A faucet's valve stem turns in this part, which sits in a brass cup and has to seal, guide and stop the stem. Heights are from the cup's rim.

- Cup: 22 mm bore below -5.4, 23 mm above -4; two opposite notches in the rim, 5 mm wide and 4 mm deep. O-ring for this bore: 19 x 1.5.
- Nut over the rim: ceiling at 2, thread crests 25.9 mm across.
- Stem: 12 mm shaft, 12.4 mm near its foot, with a 12 x 2 O-ring under the nut. The foot, 21.6 mm across with two 5.5 mm wide ports cut in from its edge, has its top at -16. It pushes up with 67 N when the valve is shut and the cup drained, and with up to 103 N when water at full pressure fills the cup.
- On the foot, a rib 18 mm long, 4 mm wide and 5 mm high. It must turn 90 degrees between stops that take 1.7 N·m.
- Water must pass round the shaft just above the foot.
- 8.6 bar, 71 °C, greased.
- 100,000 a year.

Three jobs meet at the lower end: thrust, stops and water passage. I keep an unbroken ring at -16, from 19 to 21.3 mm across, for the foot to bear on. Inside it two pockets, 5.5 mm high, let the rib swing 90 degrees and stop it on their sides. The lands between the pockets bear too, so the foot presses at up to 1.4 MPa (103 N on the 74 mm² that its ports leave with the valve shut). A 15.5 mm bell leaves the water a ring about 1.5 mm wide round the shaft.

Acetal runs well under grease. The body tapers by 1 degree, and two slides form the outer O-ring groove, 19.6 mm across, which lies in the straight part of the cup.

The 2 mm flange rests on the rim under the nut. Two lugs, 4.8 mm wide, drop into the notches and pass the stop torque to the brass.

The stem's O-ring sits in a 15.3 mm recess, 3 mm deep, with a lead-in of only 0.8 mm, so that pressure lifting the ring leaves it on straight bore.

The part in FreeCAD (millimetres):

```python
"""Sleeve."""

from math import radians, tan
import FreeCAD as App
import Part
from FreeCAD import Vector

PLAY = 0.2
GAP = 0.5
DRAFT = 1
CORNER_R = 0.5
SINK_ANGLE = 60
GLAND, GLAND_H, LAND = 2.4, 2, 1.5  # the groove of a 1.5 cord is GLAND smaller than its bore, and lies LAND below the mouth
BASE_D = 31
CUP_BORE = 22
RIM_Z = 32
NOTCH_W = 5
NOTCH_H = 4
POCKET_Z = 3
SEAT_LIP = 2
SPRING_L = 8
FOOT_Z = POCKET_Z + SPRING_L + SEAT_LIP
FOOT_H = 3
RIB_W = 4
RIB_H = 5
TRAVEL = 90
STEM_D = 12
SLEEVE_L, BELL_D, BELL_ROOF, SWEEP_D, FLANGE_D, FLANGE_H = RIM_Z - FOOT_Z - FOOT_H, 15.5, 3.5, 19, 25.8, 2
PACKING_D, PACKING_H, PACKING_RAMP = 15.3, 3, 0.8  # a short lead-in, so that the O-ring seals on the straight bore when pressure lifts it

ORIGIN = Vector(0, 0, 0)
X_AXIS = Vector(1, 0, 0)
Z_AXIS = Vector(0, 0, 1)


def turned(*corners):
    """Revolves a half section of (diameter, height) corners about z."""
    points = [Vector(0, d / 2, z) for d, z in corners]
    section = Part.Face(Part.makePolygon(points + points[:1]))
    return section.revolve(ORIGIN, Z_AXIS, 360)


def drum(d, start, end, draft=0):
    """A round boss or hole about z, d across at its start, that narrows by its draft toward its end."""
    return turned((0, start), (d, start), (d - 2 * abs(end - start) * tan(radians(draft)), end), (0, end))


def seal_bore(d, mouth, end, flare, lead):
    """A bore with a lead-in for its O-ring."""
    return turned((0, mouth), (d + flare, mouth), (d, mouth - lead), (d, end), (0, end))


def seal_groove(bore, mouth):
    """The groove for an O-ring that seals in that bore, below the lead-in at its mouth."""
    top = mouth - LAND
    return turned((bore - GLAND, top), (bore, top), (bore, top - GLAND_H), (bore - GLAND, top - GLAND_H))


# two lugs key it in the cup
lug_h = NOTCH_H - PLAY
lug_w = NOTCH_W - PLAY
beside_lugs = Part.makeBox(BASE_D, BASE_D, NOTCH_H, Vector(-BASE_D / 2, -BASE_D / 2, -NOTCH_H)).cut(
    Part.makeBox(lug_w, BASE_D, NOTCH_H, Vector(-lug_w / 2, -BASE_D / 2, -NOTCH_H))
)
flange = Part.makeCylinder(FLANGE_D / 2, FLANGE_H + lug_h, Vector(0, 0, -lug_h)).cut(beside_lugs)

bell = drum(BELL_D, -SLEEVE_L, -BELL_ROOF, DRAFT)
bell = bell.makeFillet(CORNER_R, [e for e in bell.Edges if e.BoundBox.ZMin > -BELL_ROOF - 0.01])

# two pockets inside that ring; the stem's ribs stop on their sides
side = RIB_W / 2
pocket_h = RIB_H + GAP
top_side = side - pocket_h * tan(radians(DRAFT))
stop = Part.makeWedge(
    side, -SLEEVE_L, side, top_side, top_side,
    SWEEP_D, -SLEEVE_L + pocket_h, SWEEP_D, SWEEP_D, SWEEP_D,
).rotated(ORIGIN, X_AXIS, 90)
pockets = (
    drum(SWEEP_D, -SLEEVE_L, -SLEEVE_L + pocket_h, DRAFT)
    .cut(stop.rotated(ORIGIN, Z_AXIS, -TRAVEL / 2))
    .cut(stop.rotated(ORIGIN, Z_AXIS, 180 - TRAVEL / 2))
)

sleeve = (
    flange
    .fuse(drum(CUP_BORE - PLAY / 2, 0, -SLEEVE_L, DRAFT))  # its end is an unbroken thrust ring for the stem's foot
    .cut(seal_groove(CUP_BORE, -NOTCH_H))
    .cut(bell)
    .cut(seal_bore(PACKING_D, FLANGE_H, FLANGE_H - PACKING_H, 2 * PACKING_RAMP * tan(radians(SINK_ANGLE / 2)), PACKING_RAMP))
    .cut(drum(STEM_D + 2 * PLAY, FLANGE_H, -SLEEVE_L))
    .cut(pockets)
)

result = sleeve
Part.show(result)
```
